- What a gloved diver grips to turn a lens's zoom ring, and to pull or push a shaft 6 mm.
- Datum: end face of the fixed stem behind it, 17 mm across; outward positive, shaft pushed in.
- Shaft: 4.6 mm square on a 6 mm round, flats from 3.0 to 9.5 mm, where it ends with an M3 thread.
- A clip 11 mm across sits on the shaft from 0 to 0.7 mm and must reach the stem's bush before the knob touches the stem.
- A port may overhang 24.5 mm from the shaft's axis; stay inside that.
- 1.5 N·m, and 200 N sideways at the rim.
- Salt water, sun, rinsing.
- 600 a year.

At 44.5 mm across, 1.5 N·m takes 1500 / 44.5 = 34 N from each of two opposed fingers, and the rim stays 2.25 mm inside the port's line. Six lobes with 10 mm radius scallops give gloves a hold.

I mould it in PA6-GF30: the lobes cost nothing extra per piece, and the glass stiffens the square drive. A two-plate mould parts at the rim's widest line, and the scallops open slightly both ways from there. The back is hollow, with walls of about 2 mm, to avoid sink marks.

The hub starts 0.5 mm from the stem, and a 13 mm bore gives the clip room, so the clip stops the stroke. A 2 mm web seats on the shaft's end; screw and washer lie in a well above it. I estimate 49 MPa at the square under full torque, to be tested.

The part in CadQuery (millimetres):

```python
"""Knob; z = 0 is the hub's face, 0.5 mm outward of the stem's end face. shaft_z counts from 34 mm behind that end face."""

import cadquery as cq

stem_l = 34
stem_head_d = 17
shaft_d = 6
shaft_z = (-34.7, 43.5)
square = 4.6
square_play = 0.15
knob_d = 44.5
knob_t = 10
knob_edge = 1.2
hub_l = 3.5
knob_gap = 0.5
lobes, scallop_r, scallop_root, scallop_crown = 6, 10, 18, 0.6
hub_slots, hub_slot_w, hub_slot_depth = 4, 2.4, 1
knob_wall, scallop_wall, knob_web, knob_hole = 2.4, 1.8, 2, 3.4
hub_bore, knob_boss_d, knob_boss_z = 13, 9.6, 2.6
knob_z = stem_l + knob_gap
knob_seat = shaft_z[1] - knob_z


def outline(*corners):
    """A face through the corners; a third number rounds a corner."""
    points = [corner[:2] for corner in corners]
    face = cq.Sketch().polygon(points + points[:1])
    for x, y, *size in corners:
        if size:
            face = face.reset().vertices(cq.selectors.NearestToPointSelector((x, y, 0))).fillet(size[0])
    return face.reset()


def section(*corners):
    """The half section of a round piece."""
    return cq.Workplane("XZ").placeSketch(outline(*corners))


def square_hole():
    """The hole that keys the knob to the shaft."""
    return (
        cq.Sketch()
        .circle((shaft_d + square_play) / 2)
        .rect(square + square_play, square + square_play, mode="i")
    )


top, middle, hub_r = hub_l + knob_t, hub_l + knob_t / 2, stem_head_d / 2

scallop = (
    cq.Workplane("XZ")
    .moveTo(scallop_r + scallop_crown, hub_l - 1)
    .threePointArc((scallop_r, middle), (scallop_r + scallop_crown, top + 1))
    .lineTo(0, top + 1)
    .lineTo(0, hub_l - 1)
    .close()
    .revolve()
)
scallops = (
    cq.Workplane("XY")
    .polarArray(scallop_root + scallop_r, 180 / lobes, 360, lobes)
    .eachpoint(lambda loc: scallop.val().moved(loc))
)

star = (
    cq.Sketch()
    .circle(knob_d / 2 - knob_wall)
    .parray(scallop_root + scallop_r, 0, 360, lobes)
    .circle(scallop_r + scallop_wall, mode="s")
    .reset()
    .vertices()
    .fillet(2)
    .reset()
)
hollow = (
    cq.Workplane("XY", origin=(0, 0, hub_l))
    .placeSketch(star)
    .extrude(knob_t - knob_wall, taper=1)
    .faces(">Z")
    .edges()
    .fillet(1.5)
    .rotate((0, 0, 0), (0, 0, 1), 180 / lobes)
)

knob = (
    cq.Workplane("XZ")
    .moveTo(0, hub_l)
    .lineTo((knob_d - knob_t) / 2, hub_l)
    .threePointArc((knob_d / 2, middle), ((knob_d - knob_t) / 2, top))
    .lineTo(0, top)
    .close()
    .revolve()
    .cut(scallops)
    .edges("not %CIRCLE")
    .fillet(knob_edge)
)
# hollow toward the stem
knob = knob.cut(hollow).union(
    section((0, 0), (hub_r - 0.1, 0), (hub_r + 0.1, top - knob_wall, 1), (hub_r + 2, top - knob_wall),
            (hub_r + 2, top - 1), (0, top - 1)).revolve()
)
# room for the E-clip, and a well for the screw
knob = knob.cut(
    section((0, 0), (hub_bore / 2, 0), (hub_bore / 2 - 0.15, knob_seat, 0.6), (knob_boss_d / 2 + 0.15, knob_seat, 0.6),
            (knob_boss_d / 2, knob_boss_z), (0, knob_boss_z)).revolve()
).cut(
    section((0, knob_seat), (knob_hole / 2, knob_seat), (knob_hole / 2, knob_seat + knob_web),
            (hub_bore / 2 - 0.1, knob_seat + knob_web, 1), (hub_bore / 2, top), (0, top)).revolve()
)
knob = knob.cut(cq.Workplane("XY").placeSketch(square_hole()).extrude(knob_seat))
knob = knob.cut(
    cq.Workplane("XY")
    .polarArray(hub_r - 1, 0, 360, hub_slots)
    .rect(4, hub_slot_w)
    .extrude(hub_slot_depth)
)

result = knob
```
